Under the flat belly of a toy quadcopter, a 14 g lithium pack of 25 x 42 x 7.5 mm has to be held so that a child can change it without tools. Take the belly's centre as datum, y toward the nose. The pack's top lies 1 mm below the belly, against a squeezed foam pad, and its middle is at y = 0.4; it goes in from the nose, where its lead comes out. The belly offers holes for 1.4 mm screws at (±16.5, ±8) and 1.65 mm locating holes at (±16.5, -3.8). Landing legs at y = ±21 leave 34 mm between them, and the floor is 24 mm down. A 10 N bump on the 66 g aircraft throws the pack with about 10 x 14 / 66 = 2 N. The factory builds 100,000 aircraft a year.

Changing the pack by hand calls for a latch that bends hundreds of times, so the bay is moulded in PA6 with the latch in its floor. It is a channel with 1 mm walls and 0.35 mm of play round the pack. The mouth flares by 1.5 mm a side to lead the pack in.

The latch is a tongue 8 mm wide, 12 mm long from its root to the catch, 16.5 mm to its tip, and 1.5 mm thick. Its crest stands 1.4 mm up behind the pack, more than the 1 mm that the pack could lift into the foam. Bending it clear strains it by 1.5 x 1.5 x 1.4 / 12² = 2.2%, which PA6 bears. The tip runs 1.9 mm past the flared lip for a fingertip.

At the tail, a 14 mm window through wall and floor lets a finger push the pack out. A 1.2 mm flange takes the four screws. Its two pins sit off centre, so the bay cannot be fitted back to front.

CAD program (CadQuery, mm):

```python
"""Battery bay. Heights are above the ground on which the aircraft stands, so the belly's centre is at (0, 0, 24)."""

import math
import cadquery as cq

DRAFT = 1  # degrees
LEAD_IN = 0.3
SMALL_CLEAR = 1.6
WALL = 1
BELLY_Z = 24
PACK_W, PACK_L, PACK_T, PACK_PLAY = 25, 42, 7.5, 0.35
PAD_T = 1.5
PAD_SQUEEZE = 0.5
PACK_Y, PACK_Z = 0.4, BELLY_Z - PAD_T + PAD_SQUEEZE - PACK_T
BAY_FLOOR_Z, BAY_TAIL_Y, BAY_MOUTH_Y = PACK_Z - WALL, PACK_Y - PACK_L / 2 - PACK_PLAY - WALL, PACK_Y + PACK_L / 2 + PACK_PLAY
BAY_FLARE, BAY_FLARE_ANGLE = 1.5, 30
PUSH_W, PUSH_L = 14, 12  # window in the tail, through which a finger pushes the pack out
BAY_SCREW_X, BAY_SCREW_Y, BAY_PIN_Y, BAY_FLANGE_T, PIN_D = 16.5, 8, -3.8, 1.2, 1.5
CATCH_W, CATCH_L, CATCH_T, CATCH_H, CATCH_TIP, CATCH_ROOT = 8, 12, 1.5, 1.4, 4.5, 4


def lean(height):
    """What a drafted wall of that height leans."""
    return abs(height) * math.tan(math.radians(DRAFT))


def block(width, length, root, tip, radius=0, taper=DRAFT):
    """A drafted block about z, width x length at its root."""
    plan = cq.Sketch().rect(width, length)
    if radius:
        plan = plan.vertices().fillet(radius)
    plane = cq.Plane((0, 0, root), (1, 0, 0), (0, 0, tip - root))
    return cq.Workplane(plane).placeSketch(plan).extrude(abs(tip - root), taper=taper)


def bay_outline(out, z):
    """Plan of the bay, that far outside its channel: it takes the whole pack, and its mouth flares to lead the pack in."""
    side, tail = PACK_W / 2 + PACK_PLAY + out, BAY_TAIL_Y + WALL - out
    flare_l = BAY_FLARE / math.tan(math.radians(BAY_FLARE_ANGLE))
    flares = 1 if out >= WALL else 2
    mouth_x, mouth_y = side + flares * BAY_FLARE, BAY_MOUTH_Y + flares * flare_l
    r = 0.3 + out
    return (
        cq.Workplane("XY", origin=(0, 0, z))
        .moveTo(r - side, tail)
        .lineTo(side - r, tail)
        .tangentArcPoint((side, tail + r), relative=False)
        .lineTo(side, BAY_MOUTH_Y)
        .lineTo(mouth_x, mouth_y)
        .lineTo(-mouth_x, mouth_y)
        .lineTo(-side, BAY_MOUTH_Y)
        .lineTo(-side, tail + r)
        .tangentArcPoint((r - side, tail), relative=False)
        .close()
        .val()
    )


def bay_channel(out=0):
    """The drafted channel, or the bay's outside; the corners of its mouth stay sharp."""
    height = BELLY_Z + 1 - PACK_Z
    bottom = bay_outline(out, PACK_Z - out)
    top = bottom.offset2D(lean(height), "intersection")[0].translate(cq.Vector(0, 0, height))
    return cq.Workplane(obj=cq.Solid.makeLoft([bottom, top], True))


def push_window():
    """Open from the belly down through tail wall and floor."""
    return block(PUSH_W, 2 * PUSH_L, BAY_FLOOR_Z - 1, BELLY_Z + 1, 4, -DRAFT).translate((0, BAY_TAIL_Y, 0))


height, under = BELLY_Z - BAY_FLOOR_Z, PACK_Z - CATCH_T
root, tip, crest = BAY_MOUTH_Y - CATCH_L, BAY_MOUTH_Y + CATCH_TIP, PACK_Z + CATCH_H

bay = (
    bay_channel(WALL)
    .faces("<Z")
    .edges()
    .chamfer(0.4)
    .union(block(2 * BAY_SCREW_X + 5, 2 * BAY_SCREW_Y + 5, BELLY_Z, BELLY_Z - BAY_FLANGE_T, 2.4))
    .cut(bay_channel())
    .cut(push_window())
)

# A tongue in the floor snaps up behind the pack, higher than the pack can lift
slots = (
    cq.Workplane("XY", origin=(0, root + CATCH_L, under))
    .rarray(CATCH_W + 1.2, 1, 2, 1)
    .box(1.2, 2 * CATCH_L, CATCH_T, centered=(True, True, False))
)
catch = [(root - 1, under), (tip, under), (tip, PACK_Z - 0.1), (BAY_MOUTH_Y + 1, crest), (BAY_MOUTH_Y + 0.25, crest), (BAY_MOUTH_Y, crest - 0.25), (BAY_MOUTH_Y, PACK_Z), (root - 1, PACK_Z)]
bay = (
    bay.union(block(2 * CATCH_W, CATCH_ROOT, BAY_FLOOR_Z, under).translate((0, root - CATCH_ROOT / 2, 0)))
    .cut(slots)
    .union(cq.Workplane("YZ").polyline(catch).close().extrude(CATCH_W / 2, both=True))
)

screws = (
    cq.Workplane("XY", origin=(0, 0, BAY_FLOOR_Z))
    .rarray(2 * BAY_SCREW_X, 2 * BAY_SCREW_Y, 2, 2)
    .circle(SMALL_CLEAR / 2)
    .extrude(height)
)
# Locating pins with a lead-in
pins = (
    cq.Workplane("XY", origin=(0, 0, BELLY_Z))
    .pushPoints([(-BAY_SCREW_X, BAY_PIN_Y), (BAY_SCREW_X, BAY_PIN_Y)])
    .circle(PIN_D / 2)
    .extrude(1.4)
    .faces(">Z")
    .edges()
    .chamfer(LEAD_IN)
)

result = bay.cut(screws).union(pins)
```
